- Turning body of a large robot arm; 300 a year. Datum: swing axis, swing reducer's flange face, arm's mid-plane.
- Below: reducer, 370 mm spigot, 16 M12 on 408 mm.
- Above: motor, shaft down, 167.5 mm behind the axis, flange 128 mm up, 114.3 mm spigot. Its gears run in grease.
- Shoulder axis: 230 mm forward, 404 mm up. Far side: reducer seat at 120 mm, 310 mm spigot, 16 M12 on 342 mm. Near side: 70 mm pin, flange at 336 mm.
- Link rod's 70 mm pin: 190 mm behind, 464 mm up, flange also at 336 mm. The rod pulls 44 kN at rest and up to twice that in a hard stop, centred 222 mm from the mid-plane.
- Shoulder cover, which carries that axis's motor: far side, face at 160 mm, 376 mm bore, 8 M10 on 402 mm.
- Stop dog, level with the flange face: 25 mm dowel 264 mm forward, an M12 screw 36 mm to each side of it. An overrun strikes it with up to 150 kN.
- Torques: shoulder 11 kN m, swing 7.8 kN m.
- Cables rise through the middle and leave on the near side.

One body has to hold two reducers, a motor and two overhung pins in line, so I cast it in ductile iron and mill the seats from four sides, with 3 mm of stock on them.

Below is a round skirt, 592 mm across with a 17 mm wall. An 18 mm roof closes the gear room. From it rise two cheeks with the lower arm between them. The far one is a deep ring round the shoulder reducer.

The near cheek is 42 mm thick and carries both pins. The rod pulls 87 mm inside the cheek's middle: 44 kN × 0.087 m = 3.8 kN m of sideways bending at rest. The pins therefore sit in bosses 60 and 70 mm long, and a 26 mm rib braces the cheek's rear foot. The cables leave by an oval window low in this cheek, below the line between the pins.

The model, in CadQuery:

```python
"""Turret. z = 0 lies 246 mm below the swing reducer's flange face; x points forward, and the near side is -y."""

import math
import cadquery as cq


def ring(count, pcd, start=0.0, centre=(0, 0)):
    """Points evenly spaced on a bolt circle."""
    turns = [math.radians(start + 360 * k / count) for k in range(count)]
    return [(centre[0] + pcd / 2 * math.cos(t), centre[1] + pcd / 2 * math.sin(t)) for t in turns]


def oblong(u0, u1, v0, v1, r=0):
    """A rectangle with round corners. An outline is a list of circles (u, v, r), anticlockwise, joined by tangents; r < 0 is hollow."""
    return [(u1 - r, v1 - r, r), (u0 + r, v1 - r, r), (u0 + r, v0 + r, r), (u1 - r, v0 + r, r)]


def inset(outline, by):
    return [(u, v, r - by) for u, v, r in outline]


ORIGIN = (0, 0)
STOCK = 3
LEAD_IN, TOOLING_D = 0.8, 6.6
PITCH = {3: 0.5, 4: 0.7, 5: 0.8, 6: 1, 8: 1.25, 10: 1.5, 12: 1.75, 16: 2, 20: 2.5}
ZERO_D, ZERO_DEPTH = 6, 8  # a reamed hole on each side of an axis takes the gauge that sets its zero
SHOULDER = (230, 650)
ROD_OFFSET = (-420, 60)  # from each pivot of the lower arm to that of the link rod
ROD_FOOT = (SHOULDER[0] + ROD_OFFSET[0], SHOULDER[1] + ROD_OFFSET[1])
BIG_SPIGOT, BIG_PCD, BIG_SCREW = 114.3, 200, 12  # 7.5 kW, 48 N m
RV1_FLANGE, RV1_SPIGOT, RV1_LENGTH = 56, 370, 105
RV1_CASE_M, RV1_CASE_HOLES = 12, ring(16, 408, 11.25)
RV2_RIM, RV2_FLANGE, RV2_SPIGOT = 370, 40, 310
RV2_CASE_M, RV2_CASE_HOLES = 12, ring(16, 342, 11.25, SHOULDER)
PLUG_M = 10
HOLLOW1_CENTRES = 2.5 * (110 + 24) / 2  # module, teeth, pinion
HOLLOW1_TUBE, HOLLOW1_SEAL = 90, 110
DECK = 190
SKIRT_D, SKIRT_Z, TURRET_FLOOR, GEAR_ROOF = 592, 255, 356, 338
TURRET_FACE = DECK + RV1_FLANGE
APRON = ((262, oblong(-100, 262, -150, 110, 100)), (392, oblong(-130, 348, -330, 165, 60)))
NEAR_CHEEK_Y, FAR_CHEEK_Y, PIVOT_FACE = (-330, -288), (90, 160), -336
NEAR_CHEEK = [(-72, 398, 22), (303, 398, 22), (352, 470, -58), (328, 548, 16), (362, 622, -50), (*SHOULDER, 78), (135, 698, 14), (30, 735, -92), (*ROD_FOOT, 70)]
SADDLE, SADDLE_RIM = [(30, 735, 92), (-60, 850, 92)], 22  # a raised rim follows the hollow between the pivots
CABLE_WINDOW = [(0, 452, 54), (58, 452, 54)]
CHEEK_RIB, CHEEK_RIB_X = [(-305, 386, 0), (-250, 350, 0), (-140, 350, 0), (-305, 560, 0)], (-88, -62)  # braces the near cheek's rear foot against the rod's pull
FAR_CHEEK = [(0, 370, 30), (312, 392, 30), (*SHOULDER, 215)]
FAR_POCKET = [(14, 388, 18), (300, 404, 14), (*SHOULDER, -218), (28, 505, 10)]
MOTOR1_AT, MOTOR1_Z = (-HOLLOW1_CENTRES, 0), 374
RV2_Y = 80  # output face
COVER2_HOLES = ring(8, 402, 22.5, SHOULDER)
SKIRT_TOOLING = [p for a in (60, 90, 120, 135, 215, 225, 300, 330) for p in ring(1, 510, a)]
CHEEK_TOOLING = ring(6, 120, 0, SHOULDER) + ring(6, 96, 0, ROD_FOOT)  # under the pins' flanges
DOG_HOLES = [(264, -36), (264, 36)]
DOG_DOWEL_AT, DOG_DOWEL = (264, 0), (25, 45)  # takes the blow in shear
ZERO_PADS, ZERO_PAD_R, ZERO_PAD_Z = (-75, -133), 306, (344, 364)
TURRET_EYES, TURRET_EYE_Z = [(-152, -200), (-152, 200)], 376  # M20 for lifting eyes
RIM_POCKET, RIM_POCKET_X = (122, SHOULDER[1]), SHOULDER[0] + 207
GRIP_Z, GRIP_HOLES, SWING_PLUGS = TURRET_FLOOR + 8, ring(4, 124, 45), [(0, -140), (-125, 100)]
TURRET_CLAMP, CLAMP_HOLES = ((-118, 505), 115), 52  # place and slope; spacing of a clamp's screws
PIN_D = 70
SHOULDER_PIN = (12, ring(6, 108, 30, SHOULDER))  # screw, holes
ROD_PIN = (8, ring(6, 90, 30, ROD_FOOT))
PIN_BOSSES = [(SHOULDER, 146, 60), (ROD_FOOT, 124, 70)]  # place, diameter, length
TURRET_SEATS = [  # kind, side, centre, diameter, floor, mouth
    ("bore", "-Z", ORIGIN, 472, TURRET_FACE, TURRET_FACE - STOCK),
    *[("bore", "-Z", at, 84, TURRET_FACE, TURRET_FACE - STOCK) for at in (*DOG_HOLES, DOG_DOWEL_AT)],
    ("fit", "-Z", ORIGIN, RV1_SPIGOT, DECK + RV1_LENGTH + 3, TURRET_FACE),
    ("fit", "-Z", ORIGIN, HOLLOW1_SEAL, GEAR_ROOF + 18, GEAR_ROOF),
    ("face", "Z", MOTOR1_AT, 250, MOTOR1_Z, MOTOR1_Z + STOCK),
    ("fit", "Z", MOTOR1_AT, BIG_SPIGOT, MOTOR1_Z - 8, MOTOR1_Z),
    ("face", "Y", SHOULDER, 440, FAR_CHEEK_Y[1], FAR_CHEEK_Y[1] + STOCK),
    ("fit", "Y", SHOULDER, RV2_RIM + 6, RV2_Y + RV2_FLANGE, FAR_CHEEK_Y[1]),
    ("fit", "Y", SHOULDER, RV2_SPIGOT, FAR_CHEEK_Y[0] - 1, RV2_Y + RV2_FLANGE),
    *[("face", "-Y", at, 160, PIVOT_FACE, PIVOT_FACE - STOCK) for at in (SHOULDER, ROD_FOOT, TURRET_CLAMP[0])],
    *[("fit", "-Y", at, PIN_D, PIVOT_FACE + length + 1, PIVOT_FACE) for at, _, length in PIN_BOSSES],
]


def spot(side, at, h):
    """The point at (u, v) across an axis, and h along it."""
    return {"X": (h, at[0], at[1]), "Y": (at[0], h, at[1]), "Z": (at[0], at[1], h)}[side[-1]]


def sign(side):
    return -1 if side[0] == "-" else 1


def across(side, h):
    """The workplane across an axis, h along it."""
    return cq.Workplane({"X": "YZ", "Y": "XZ", "Z": "XY"}[side[-1]], origin=spot(side, ORIGIN, h))


def along(side, length):
    """The extrusion that goes that far up the axis; the XZ plane faces -y."""
    return -length if side[-1] == "Y" else length


def tangents(outline):
    """For each circle of an outline: where the line before it arrives, the middle of its arc, and where the next line leaves."""
    normals = []
    for (u0, v0, r0), (u1, v1, r1) in zip(outline, outline[1:] + outline[:1]):
        normals.append(math.atan2(v1 - v0, u1 - u0) - math.acos((r0 - r1) / math.hypot(u1 - u0, v1 - v0)))
    arcs = []
    for (u, v, r), a, b in zip(outline, normals[-1:] + normals, normals):
        sweep = (b - a) % math.tau if r >= 0 else -((a - b) % math.tau)
        arcs.append([(u + r * math.cos(t), v + r * math.sin(t)) for t in (a, a + sweep / 2, b)])
    return arcs


def sketch(side, outline, h):
    """The closed wire of an outline."""
    arcs = tangents(outline)
    wire = across(side, h).moveTo(*arcs[0][0])
    for k, (arrive, middle, leave) in enumerate(arcs):
        if k:
            wire = wire.lineTo(*arrive)
        if math.dist(arrive, leave) > 1e-6:
            wire = wire.threePointArc(middle, leave)
    return wire.close()


def softened(solid, side, edge):
    """Rounds the rims of a prism: edge is one radius, or one for the low and one for the high end."""
    for end, radius in zip("<>", edge if isinstance(edge, tuple) else (edge, edge)):
        if radius:
            solid = solid.faces(end + side[-1]).edges().fillet(radius)
    return solid


def slab(side, outline, h0, h1, edge=0):
    return softened(sketch(side, outline, h0).extrude(along(side, h1 - h0)), side, edge)


def discs(side, points, d, h0, h1):
    return across(side, h0).pushPoints(points).circle(d / 2).extrude(along(side, h1 - h0))


def disc(side, at, d, h0, h1, edge=0):
    return softened(discs(side, [at], d, h0, h1), side, edge)


def tap(side, points, m, face, depth, through=False):
    """Tapped holes; a blind one is drilled three pitches deeper."""
    holes = discs(side, points, m, face + sign(side) * LEAD_IN, face - sign(side) * depth)
    if not through:
        holes = holes.union(discs(side, points, round(m - PITCH[m] + 0.01, 1), face, face - sign(side) * (depth + 3 * PITCH[m])))
    return holes


def reamer_drill(d):
    return d - (0.2 if d <= 13 else 0.5)


def dowel_holes(side, points, d, face, depth):
    """Reamed holes, drilled 1 mm deeper."""
    reamed = discs(side, points, d, face + sign(side) * LEAD_IN, face - sign(side) * depth)
    return reamed.union(discs(side, points, reamer_drill(d), face, face - sign(side) * (depth + 1)))


def zero_holes(side, points, face):
    return dowel_holes(side, points, ZERO_D, face, ZERO_DEPTH)


def tooling_holes(side, points, face, depth):
    """They hold a large casting on the machine's table."""
    return discs(side, points, TOOLING_D, face, face - sign(side) * depth)


def seat(kind, side, centre, d, floor, mouth):
    """What is cut from a casting for a seat."""
    if kind != "fit":
        return disc(side, centre, d, floor, mouth + sign(side))
    r, deep = d / 2, abs(mouth - floor)
    profile = [(0, 0), (r, 0), (r, deep - LEAD_IN), (r + LEAD_IN, deep), (0, deep)]
    bore = cq.Workplane("XZ").polyline(profile).close().revolve(360, (0, 0, 0), (0, 1, 0))
    place = cq.Plane(spot(side, centre, floor), spot(side, (1, 0), 0), spot(side, ORIGIN, sign(side)))
    return cq.Workplane(obj=bore.val().moved(cq.Location(place)))


def clamp_holes(at, slope):
    return ring(2, CLAMP_HOLES, slope, at)


def apron(lift):
    (low, bottom), (high, top) = APRON
    wires = [sketch("Z", bottom, low + lift).val(), sketch("Z", top, high + lift).val()]
    return cq.Workplane(obj=cq.Solid.makeLoft(wires))


# casting: skirt and apron
turret = (
    disc("Z", ORIGIN, SKIRT_D, SKIRT_Z, TURRET_FLOOR, (5, 12))
    .union(apron(0))
    .cut(apron(26).intersect(disc("Z", ORIGIN, 1200, TURRET_FLOOR, 500)))
    .cut(disc("Z", MOTOR1_AT, 260, TURRET_FLOOR, 500))
)

# near cheek
cheek = slab("Y", NEAR_CHEEK, *NEAR_CHEEK_Y).cut(slab("Y", CABLE_WINDOW, -345, -280)).cut(disc("Y", (233, 513), 62, -345, -280))
saddle = slab("Y", NEAR_CHEEK, PIVOT_FACE + 1, NEAR_CHEEK_Y[0] + 14, (4, 0)).intersect(slab("Y", inset(SADDLE, -SADDLE_RIM), -345, -280))
turret = (
    turret.union(softened(cheek, "Y", 10))
    .union(slab("X", CHEEK_RIB, *CHEEK_RIB_X, 4))
    .union(saddle)
    .union(disc("Y", (-121, 575), 24, PIVOT_FACE + 1, -320, (4, 0)))
)
for at, d, length in PIN_BOSSES:
    turret = turret.union(disc("Y", at, d, PIVOT_FACE - STOCK, PIVOT_FACE + length))
turret = turret.union(slab("Y", [(*p, 13) for p in clamp_holes(*TURRET_CLAMP)], PIVOT_FACE - STOCK, -320))

# far cheek
turret = (
    turret.union(slab("Y", FAR_CHEEK, FAR_CHEEK_Y[0], FAR_CHEEK_Y[1] - 2, (6, 8)).cut(slab("Y", FAR_POCKET, 116, 170)))
    .union(disc("Y", SHOULDER, 426, FAR_CHEEK_Y[0] + 4, FAR_CHEEK_Y[1] + STOCK))
    .cut(disc("Y", SHOULDER, RV2_SPIGOT - 2 * STOCK, 80, 170))
    .cut(disc("Y", SHOULDER, RV2_RIM, RV2_Y + RV2_FLANGE + STOCK, 170))
    .cut(disc("X", RIM_POCKET, 36, RIM_POCKET_X, RIM_POCKET_X + 20, (3, 0)))
)

# inside of the skirt
turret = turret.cut(disc("Z", ORIGIN, SKIRT_D - 34, 240, GEAR_ROOF + 2, (0, 8)))
turret = turret.union(disc("Z", ORIGIN, 452, TURRET_FACE - STOCK, GEAR_ROOF + 6))  # ring that holds the reducer
for _, y in DOG_HOLES:  # ribs that carry the stop dog
    turret = turret.union(slab("Z", oblong(214, 284, y - 13, y + 13, 12), TURRET_FACE - STOCK, GEAR_ROOF + 6))
turret = turret.union(slab("Z", oblong(245, 285, -30, 30), TURRET_FACE - STOCK, TURRET_FACE + 30))  # bridge for its dowel

# pads and bosses
turret = (
    turret.union(discs("Z", TURRET_EYES, 44, TURRET_FLOOR - 4, TURRET_EYE_Z))
    .union(slab("Z", oblong(MOTOR1_AT[0] - 88, MOTOR1_AT[0] + 88, -88, 88, 24), TURRET_FLOOR - 4, MOTOR1_Z + STOCK))
    .union(disc("Z", MOTOR1_AT, 128, 285, GEAR_ROOF + 8))
    .union(disc("Z", ORIGIN, 138, TURRET_FLOOR - 4, GRIP_Z))
)
zero_pad = slab("X", oblong(-18, 18, ZERO_PAD_Z[0] - 10, ZERO_PAD_Z[1] + 10, 6), 284, ZERO_PAD_R)
for a in ZERO_PADS:
    turret = turret.union(zero_pad.rotate((0, 0, 0), (0, 0, 1), a))

# cored holes
turret = (
    turret.cut(disc("Z", ORIGIN, RV1_SPIGOT - 2 * STOCK, 230, GEAR_ROOF, (0, 8)))
    .cut(disc("Z", MOTOR1_AT, 90, 296, 390))
    .cut(disc("Z", ORIGIN, HOLLOW1_TUBE + 8, 320, 390))
    .cut(discs("Y", [SHOULDER, ROD_FOOT], PIN_D - 2 * STOCK, -350, -260))
)

# machining
for s in TURRET_SEATS:
    turret = turret.cut(seat(*s))
turret = (
    turret.cut(tooling_holes("Z", SKIRT_TOOLING, TURRET_FLOOR, 20))
    .cut(tooling_holes("-Y", CHEEK_TOOLING, PIVOT_FACE - STOCK, 74))
    .cut(tap("-Z", RV1_CASE_HOLES, RV1_CASE_M, TURRET_FACE, 26))
    .cut(tap("-Z", DOG_HOLES, 12, TURRET_FACE, 24))
    .cut(dowel_holes("-Z", [DOG_DOWEL_AT], DOG_DOWEL[0], TURRET_FACE, DOG_DOWEL[1] / 2 + 0.5))
    .cut(tap("Z", GRIP_HOLES, 5, GRIP_Z, 10))
    .cut(tap("Z", TURRET_EYES, 20, TURRET_EYE_Z, TURRET_EYE_Z - GEAR_ROOF - 1, through=True))
    .cut(tap("Z", SWING_PLUGS, PLUG_M, TURRET_FLOOR, TURRET_FLOOR - GEAR_ROOF + 1, through=True))
    .cut(tap("Z", ring(4, BIG_PCD, 45, MOTOR1_AT), BIG_SCREW, MOTOR1_Z, 20))
    .cut(tap("Y", RV2_CASE_HOLES, RV2_CASE_M, RV2_Y + RV2_FLANGE, 31, through=True))
    .cut(tap("Y", COVER2_HOLES, 10, FAR_CHEEK_Y[1], 21))
)
for screw, holes in (SHOULDER_PIN, ROD_PIN):
    turret = turret.cut(tap("-Y", holes, screw, PIVOT_FACE, 25))
turret = turret.cut(tap("-Y", clamp_holes(*TURRET_CLAMP), 6, PIVOT_FACE, 13))
turret = turret.cut(zero_holes("X", [RIM_POCKET], RIM_POCKET_X))
for a in ZERO_PADS:
    turret = turret.cut(zero_holes("X", [(0, z) for z in ZERO_PAD_Z], ZERO_PAD_R).rotate((0, 0, 0), (0, 0, 1), a))

result = turret
```
